- Carries the front bearing of a hollow spindle that rolls a long lance.
- Datum: front face of a 20 mm steel plate with a 280.5 mm hole; roll axis through the hole.
- Bearing: 270 mm outside, 24 mm wide, sealed, from 166 to 190 mm ahead of the datum. It is pushed in from the front.
- The spindle, 220 mm in diameter, runs through the whole length. Behind the plate a gear turns in the open, with grit about.
- Hoses roll round the outside at 150 mm radius. A turning box begins 220 mm ahead of the datum.
- Load: about 26 kN radially at the bearing.
- A second bearing, 837 mm behind, must be in line with this one.
- 20 a year.

The bearing stands well ahead of its plate, so the housing is a stiff tube turned from S355. It is 296 mm outside, which leaves 2 mm to the hoses, and 190 mm long ahead of the plate. A 280 mm spigot fills the plate's thickness and locates it for welding.

Welding pulls a thin seat out of round. The 270 mm seat is therefore turned with stock on it and bored after welding, in line with the rear one. Behind the seat the bore steps to 256 mm, which gives the outer ring its shoulder. The wall round the bearing is 13 mm, and 26 kN over 270 x 24 mm is only 4 MPa.

At the plate end a 10 mm lip closes to 223 mm, about 1.5 mm off the spindle, and keeps coarse grit from the bearing; the bearing's own seals stop the finer grit that passes the gap. Four 5.5 mm holes in the lip hold the piece down while it is bored. Left open, they let grit of up to 5 mm past the lip, so they are wiped free of cutting oil and filled flush with sealant after the seat is bored and before the spindle goes in.

The part in FreeCAD (millimetres):

```python
"""Front housing."""

import FreeCAD as App
import Part
from FreeCAD import Vector

BOX_FRONT = -130
BOX_T = 20
BEARING_D = 270
BEARING_W = 24
HOUSING_D = 296
HOUSING_SPIGOT = 280
HOUSING_BORE = 256
HOUSING_FRONT = 60
LIP_BORE, LIP_T, LIP_HOLES = 223, 10, [(x, y) for x in (-85, 85) for y in (-85, 85)]
METRIC = {3: (0.5, 3.4), 4: (0.7, 4.5), 5: (0.8, 5.5), 6: (1, 6.6), 8: (1.25, 9), 10: (1.5, 11), 12: (1.75, 13.5), 16: (2, 17.5), 20: (2.5, 22)}


def clear(d):
    return METRIC[d][1]


def bored(shape, d, depth, *places):
    """Plain holes along -z of each place."""
    return shape.cut([Part.makeCylinder(d / 2, depth, place, Vector(0, 0, -1)) for place in places])


def bearing_housing(length, stock):
    """Its spigot, under z = 0, is welded into a plate of the drive box; both bearing seats are then bored in line, out of stock left on the diameter."""
    seat, bore = length - BEARING_W, (BEARING_D - stock) / 2
    lead = 1 + stock / 2
    corners = [
        (HOUSING_BORE / 2, LIP_T - BOX_T),
        (LIP_BORE / 2, LIP_T - BOX_T),
        (LIP_BORE / 2, 1 - BOX_T),
        (LIP_BORE / 2 + 1, -BOX_T),
        (HOUSING_SPIGOT / 2 - 1, -BOX_T),
        (HOUSING_SPIGOT / 2, 1 - BOX_T),
        (HOUSING_SPIGOT / 2, 0),
        (HOUSING_D / 2, 0),
        (HOUSING_D / 2, length - 4),
        (HOUSING_D / 2 - 4, length),
        (bore + lead, length),
        (bore, length - lead),
        (bore, seat),
        (HOUSING_BORE / 2, seat),
    ]
    points = [Vector(x, 0, z) for x, z in corners]
    profile = Part.Face(Part.makePolygon(points + points[:1]))
    part = profile.revolve(Vector(0, 0, 0), Vector(0, 0, 1), 360)
    return bored(part, clear(5), LIP_T, *(Vector(x, y, LIP_T - BOX_T) for x, y in LIP_HOLES))  # filled with sealant once the seat is bored


def make_front_housing(stock=0):
    return bearing_housing(HOUSING_FRONT - BOX_FRONT, stock)


result = make_front_housing()
Part.show(result)
```
